A dredging robot carries its valves and electronics in two dry boxes, one on each side of its pump. This piece is the wall and floor of a box. Positions are x from the robot's centre line and z from the ground.

- On top it meets a lid frame that covers x 115 to 369, with its underside at z 536.
- Flat end plates close it. The box is 560 long over both, and each may take 6.
- The pump is lifted out inboard, so nothing may reach inside x 112.
- A hull wall, x 250 to 255, supports the floor from below along its whole length at z 378, and is welded to it.
- Valves inside fill x 144 to 340 down to z 472, with wiring and a tray below them.
- Outboard it stays within x 420.
- Outside pressure is 0.8 bar, at 8 m of water. It must be watertight.
- 120 a year.

Watertightness asks for few seams, so floor and sides are one sheet: 3 mm S355, laser cut and folded three times, 548 mm long between the end plates. Its only watertight seams are at the rim and the ends.

The inner side rises straight at x 115, clear of the pump's path. The floor runs out to x 415, which gives wiring room beside the valves. The outer side stands up to z 485, then leans in to meet the narrower lid frame.

The hull wall decides the thickness. The water presses the floor up, away from the wall, so it is the weld between them that splits the 300 mm floor into strips of 135 and 160 mm. At 0.8 bar the wider one, held at both edges, sees 0.5 x 0.08 x 160² / 3² = 114 MPa. Without that support the same sum gives 400 MPa, above yield. The 158 mm inner side is at about 111 MPa.

The part in build123d (millimetres):

```python
"""Box shell."""

from build123d import *

Z = Vector(0, 0, 1)
SHEET, BEND_R = 3, 3
BOX_L = 560
BOX_IN = 115
BOX_OUT = 415
BOX_Z = 378
BOX_KNEE = 485
BOX_TOP = 536
END_T = 6
BOX_SECTION = [(BOX_IN, BOX_TOP), (BOX_IN, BOX_Z), (BOX_OUT, BOX_Z), (BOX_OUT, BOX_KNEE), (365, BOX_TOP)]


def outline(*corners):
    """A flat face through the corners; (u, v, r) is rounded."""
    with BuildSketch() as sketch:
        with BuildLine():
            Polyline(*[c[:2] for c in corners], close=True)
        make_face()
        for u, v, r in (c for c in corners if len(c) == 3):
            fillet(sketch.vertices().sort_by_distance((u, v, 0))[0], r)
    face = sketch.face()
    return face if face.normal_at().Z > 0 else -face


def beside(line, t):
    """The polyline that runs t to the left of line."""
    points = [Vector(p) for p in line]
    normals = [Z.cross(b - a).normalized() for a, b in zip(points, points[1:])]
    pairs = zip(normals[:1] + normals, normals + normals[-1:])
    return [tuple(p + (m + n) * (t / (1 + m.dot(n))))[:2] for p, (m, n) in zip(points, pairs)]


def strip(line, t, r):
    """The section of a bent sheet, t thick to the left of line, with the inside radius r."""
    other, near, far = beside(line, t), [], []
    for k in range(1, len(line) - 1):
        left = (Vector(line[k]) - Vector(line[k - 1])).cross(Vector(line[k + 1]) - Vector(line[k])).Z > 0
        near.append((*line[k], r + t * left))
        far.append((*other[k], r + t * (not left)))
    return outline(line[0], *near, line[-1], other[-1], *far[::-1], other[0])


with BuildPart() as shell:
    extrude(Plane.XZ * strip(BOX_SECTION, SHEET, BEND_R), BOX_L / 2 - END_T, both=True)

result = shell.part
```
